About 4 kg of electrics in a warehouse robot must come out in one lift through a 354 x 360 mm opening, and this part carries them over a 284 x 300 mm window in the chassis's top plate. From the robot's middle (x to the rear), the window runs from x = -30 to 254, a second one, 236 mm wide, runs from x = 276 to 362, and the plate has M4 threads at x = -21 and 295, y = ±166. On top go two DIN rails at y = ±125 (M4 screws at x = 10, 100 and 240 on the left, 190 and 245 on the right), a 25 W fanless computer (M4 at x = -5 and 155, y = 80 and 130), a relay (M4 at x = 85 and 155, y = -50) and a circuit board on six M3 standoffs at x = 175, 230 and 285, y = -43 and 27; cables rise from below near x = 12, y = 0. We build 200 a year.

The plate below supports both sides and a strip near the rear edge; the front edge ends level with the window and spans it freely. For 4 kg a flat sheet is stiff enough like that and needs no folds. I make it 334 x 352 mm, which covers the window and still passes the opening above.

The thickness comes from the threads. In 4 mm of S235 an M4 thread has more than five turns, so rails, computer and relay screw straight into the tray, and nobody has to hold a nut underneath. The six board positions are 4.2 mm holes for pressed-in standoffs.

Steel also spreads the computer's 25 W into the chassis. It is zinc-plated rather than painted, so that the units on it touch bare metal.

A 40 mm hole at x = 12 takes a grommet for the cables from below. Four 4.5 mm holes at the corners take the screws into the top plate, all reached from above. The sheet's corners have a 5 mm radius.

The part in build123d (millimetres):

```python
"""Tray."""

from build123d import *

SIDES = (-1, 1)  # left, right
CLEAR = {3: 3.4, 4: 4.5, 5: 5.5, 6: 6.6, 8: 9, 10: 11, 12: 13.5}
SKIRT_TOP = 207
COVER_T = 3
WAIST_Y = 240
WAIST_T = 1.5
PLATE = 8
BASE_Z = 39
FLOOR_Z = BASE_Z + PLATE
TOP_Z = SKIRT_TOP - COVER_T
BATTERY = (190, 300, 215)
BATTERY_X = -163
GROMMET_HOLE = 40
POST = (40, 60)
POST_Y = WAIST_Y - WAIST_T - POST[1] / 2
SHEET = 3
TRAY_X, TRAY_W, TRAY_T = (-30, 304), 352, 4
TRAY_Z = TOP_Z + TRAY_T
TRAY_SCREWS = [(x, s * 166) for x in (-21, 295) for s in SIDES]
TRAY_HOLE = (12, 0)
RAIL_Y = 125
RAIL_SCREWS = [(10, -RAIL_Y), (100, -RAIL_Y), (240, -RAIL_Y), (190, RAIL_Y), (245, RAIL_Y)]
BOARD_AT = (230, -8)
STANDOFF_D = 4.2
BOARD_SCREWS = [(x, s * 35) for x in (-55, 0, 55) for s in SIDES]
LANE_Y = POST_Y - POST[1] / 2 - 5  # cables pass beside the battery, so that it lifts out
EAR = 10
UNITS = {
    "battery": ((BATTERY_X, 0, FLOOR_Z), BATTERY, {"plus": (68, -135, 215), "minus": (68, -99, 215), "bus": (68, 36, 215), "main": (68, 56, 215)}),
    "fuses": ((15, -RAIL_Y, TRAY_Z), (60, 90, 56), {"charge": (-20, -36, 56), "battery": (-20, -10, 56), "12": (20, -39, 56), "24": (20, -27, 56), "drives": (20, -10, 56),
                                                    "inlet": (20, 39, 56)}),
    "minus": ((66, -RAIL_Y, TRAY_Z), (36, 90, 56), {"charge": (-10, 7, 56), "battery": (-10, 24, 56), "inlet": (-10, 39, 56), "12": (10, -39, 56), "24": (10, -27, 56),
                                                    "left": (10, 10, 56), "right": (10, 28, 56)}),
    "contactor": ((112, -RAIL_Y, TRAY_Z), (52, 90, 56), {"in": (0, -10, 56), "left": (0, 20, 56), "right": (0, 37, 56), "tap": (-17, 37, 56), "coil": (0, 45, 44)}),
    "precharge": ((120, -50, TRAY_Z), (60, 36, 30), {"in": (-20, -10, 30), "out": (22, -10, 30), "coil": (10, 18, 16)}),
    "24 V": ((222, -RAIL_Y, TRAY_Z), (42, 90, 56), {"plus": (10, -27, 56), "minus": (-10, -27, 56), "board": (-14, 45, 32), "safety": (0, 45, 44)}),
    "12 V": ((266, -RAIL_Y, TRAY_Z), (40, 90, 56), {"plus": (10, -39, 56), "minus": (-10, -39, 56), "out": (-10, 45, 50)}),
    "computer": ((75, 105, TRAY_Z), (150, 110, 50), {"camera": (-61, -55, 30), "bus": (-20, -55, 24), "safety": (10, -55, 36), "radio": (25, -55, 36), "supply": (45, -55, 36),
                                                     "deck": (-75, -10, 30), "speaker": (-75, -40, 30)}),
    "safety": ((205, RAIL_Y, TRAY_Z), (56, 90, 56), {"first": (-22, -45, 44), "second": (-12, -45, 44), "precharge": (-17, -45, 32), "brakes": (4, -45, 32), "supply": (17, -45, 44),
                                                     "computer": (-20, -34, 56), "stop": (-20, -14, 56), "front": (-20, 4, 56), "left": (20, -38, 56), "right": (20, -26, 56),
                                                     "left speed": (20, -13, 56), "right speed": (20, 0, 56), "bumper": (20, 13, 56), "rear": (20, 38, 56)}),
    "radio": ((262, RAIL_Y, TRAY_Z), (44, 90, 56), {"computer": (0, -45, 48), "antenna": (0, 25, 56)}),
    "driver": ((371, 58, FLOOR_Z + SHEET), (114, 100, 38), {"motor": (-52, 0, 38), "encoder": (-38, 0, 38), "chopper": (-52, -35, 38), "plus": (-30, -38, 38), "minus": (-30, -20, 38),
                                                            "bus": (-30, 24, 38), "link": (20, 24, 38), "enable": (-30, 37, 38)}),
    "resistor": ((160, 0, FLOOR_Z), (140, 50, 30), {"in": (55, 0, 30)}),
    "charger": ((-320, -72, FLOOR_Z), (56, 44, 56), {"in": (-14, -10, 56), "out": (14, -10, 56), "coil": (14, 12, 56)}),
    "speaker": ((-320, 72, FLOOR_Z), (60, 60, 24), {"in": (0, -7, 24)}),
    "socket": ((-312, LANE_Y - 10, TOP_Z), (48, 40, 48), {"computer": (24, 10, 11), "stop": (24, 10, 21), "antenna": (24, 10, 31), "button": (24, 10, 41)}),
    "plug": ((-312, LANE_Y - 10, TOP_Z + 48), (48, 40, 24), {"button": (-15, 13, 24), "antenna": (-15, 0, 24), "depth": (-15, -13, 24), "right eye": (0, 13, 24), "camera": (0, 0, 24),
                                                             "screen": (0, -13, 24), "rear stop": (15, 13, 24), "left eye": (15, 0, 24), "stop": (15, -13, 24)}),
}
EAR_ROWS = {"computer": (-25, 25), "driver": (-25, 25), "charger": (0,), "speaker": (0,), "resistor": (0,), "precharge": (0,), "socket": (0,)}


def ear_holes(unit):
    """The fixing holes of a unit, about its own middle."""
    return [(s * (UNITS[unit][1][0] + EAR) / 2, y) for s in SIDES for y in EAR_ROWS[unit]]


def fixings(unit, shift=(0, 0, 0)):
    """The same holes in the robot."""
    x, y, _ = Vector(UNITS[unit][0]) + Vector(shift)
    return [(x + u, y + v) for u, v in ear_holes(unit)]


TRAY_THREADS = RAIL_SCREWS + fixings("computer") + fixings("precharge")
BOARD_POSTS = [(BOARD_AT[0] + x, BOARD_AT[1] + y) for x, y in BOARD_SCREWS]


def holes(points, diameter):
    """Through holes along z in the piece being built."""
    with Locations(*points):
        Hole(diameter / 2)


def rectangle(x0, x1, y0, y1, radius=0, mode=Mode.ADD):
    """A rectangle by its edges in the sketch being drawn."""
    with Locations(((x0 + x1) / 2, (y0 + y1) / 2)):
        if radius:
            RectangleRounded(x1 - x0, y1 - y0, radius, mode=mode)
        else:
            Rectangle(x1 - x0, y1 - y0, mode=mode)


with BuildPart() as tray:
    with BuildSketch():
        rectangle(*TRAY_X, -TRAY_W / 2, TRAY_W / 2, 5)
    extrude(amount=TRAY_T)
    holes(TRAY_SCREWS, CLEAR[4])
    holes(TRAY_THREADS, 4)
    holes(BOARD_POSTS, STANDOFF_D)
    holes([TRAY_HOLE], GROMMET_HOLE)

result = tray.part
```
